- Ties the two ends of an open toothed belt to a moving carriage.
- Belt: 5M round-tooth profile, 30 wide, teeth 2.06 high, facing down. Its tooth side runs 11.35 above the carriage's seat. The ends meet at the middle, x = 0.
- Pull: up to 952 N on one end; at most 472 N net into the carriage.
- Carriage seat: 50 wide, with two M5 threads 9 deep at x 0, y ±20.
- Each end is pressed down by a clamp plate from x 6 to 50 (and mirrored), with M4 screws at x 15 and 41, y ±20. The clamp's legs come to rest 2.85 below the belt's tooth side, either side of a 31.3 wide channel.
- Other parts begin at x ±56.
- Dry, some dust. 300 a year.

Friction alone would need a heavy clamp, so the belt's own teeth carry the pull. A raised land, 31 mm wide, has 20 cross grooves at 5 mm pitch, 3 mm wide and 2.2 deep with round bottoms. Nine lie under each clamp, which makes 952/9 = 106 N a tooth.

I mill it from 6061. The block is 100 x 49.8 mm, so it drops into the 50 mm seat with 0.1 mm play each side and can't turn noticeably. The decks beside the land are 8.5 mm thick and give the eight M4 threads two diameters of length.

Two M5 screws hold it down in the gap between the clamps. At about 5 kN each and a friction of 0.15 they hold 1.5 kN, three times the net pull. The lower edges are chamfered 0.5 mm to clear the seat's corners.

CAD program (FreeCAD, mm):

```python
"""Belt holder. Heights count from the underside of the axis' base; the carriage's seat is at z = 45."""

import math
import FreeCAD as App
import Part
from FreeCAD import Vector


def mirrored(points):
    """The points, and their images on the other side of the first axis' zero."""
    return [(side * u, *rest) for side in (1, -1) for u, *rest in points]


def symmetric(half):
    """A closed outline from its right half."""
    return [*half, *[(-u, *rest) for u, *rest in reversed(half)]]


def grid(us, vs):
    return [(u, v) for v in vs for u in us]


def both(size, about=0):
    return (about - size, about + size)


CLEAR = {3: 3.4, 4: 4.5, 5: 5.5, 6: 6.6, 8: 9}
LEAD_IN = 0.5
HOLDER_SEAT = 45
HOLDER_L = 100
HOLDER_W = 49.8
HOLDER_DECK = 53.5
LAND_W = 31
HOLDER_GROOVE_D, HOLDER_GROOVE_DEPTH = 3, 2.2
CLAMP_X = 28
CLAMP_SCREW_Y = 20
HOLDER_SCREWS = grid([0], both(CLAMP_SCREW_Y))
CLAMP_SCREWS = grid(both(13), both(CLAMP_SCREW_Y))
CLAMP_TAPS = mirrored([(CLAMP_X + x, y) for x, y in CLAMP_SCREWS])
BELT_PITCH = 5
PITCH_LINE = 0.57
MAIN_TEETH = 20


def tip_d(teeth):
    return teeth * BELT_PITCH / math.pi - 2 * PITCH_LINE


DRIVE_Z = 41


def bore(d, depth, level, point):
    """A round hole into a face."""
    return Part.makeCylinder(d / 2, depth, Vector(*point, level - depth))


def groove(x, level):
    """A round-bottomed groove across the land."""
    r = HOLDER_GROOVE_D / 2
    y = -LAND_W / 2
    bottom = level - HOLDER_GROOVE_DEPTH
    top = level + HOLDER_GROOVE_DEPTH
    left, right = Vector(x - r, y, bottom + r), Vector(x + r, y, bottom + r)
    arc = Part.Arc(left, Vector(x, y, bottom), right).toShape()
    sides = Part.makePolygon([right, Vector(x + r, y, top), Vector(x - r, y, top), left])
    return Part.Face(Part.Wire([arc, *sides.Edges])).extrude(Vector(0, LAND_W, 0))


BELT_LAND = DRIVE_Z + tip_d(MAIN_TEETH) / 2  # the toothed side of the upper strand
HOLDER_GROOVES = [(k + 0.5) * BELT_PITCH - HOLDER_L / 2 for k in range(HOLDER_L // BELT_PITCH)]

outline = symmetric([
    (HOLDER_W / 2 - LEAD_IN, HOLDER_SEAT),
    (HOLDER_W / 2, HOLDER_SEAT + LEAD_IN),
    (HOLDER_W / 2, HOLDER_DECK),
    (LAND_W / 2, HOLDER_DECK),
    (LAND_W / 2, BELT_LAND),
])
corners = [Vector(-HOLDER_L / 2, y, z) for y, z in outline]
holder = Part.Face(Part.makePolygon([*corners, corners[0]])).extrude(Vector(HOLDER_L, 0, 0))

tools = [groove(x, BELT_LAND) for x in HOLDER_GROOVES]
tools += [bore(CLEAR[5], HOLDER_DECK - HOLDER_SEAT, HOLDER_DECK, p) for p in HOLDER_SCREWS]
tools += [bore(4, HOLDER_DECK - HOLDER_SEAT, HOLDER_DECK, p) for p in CLAMP_TAPS]
holder = holder.cut(tools)

result = holder
Part.show(result)
```
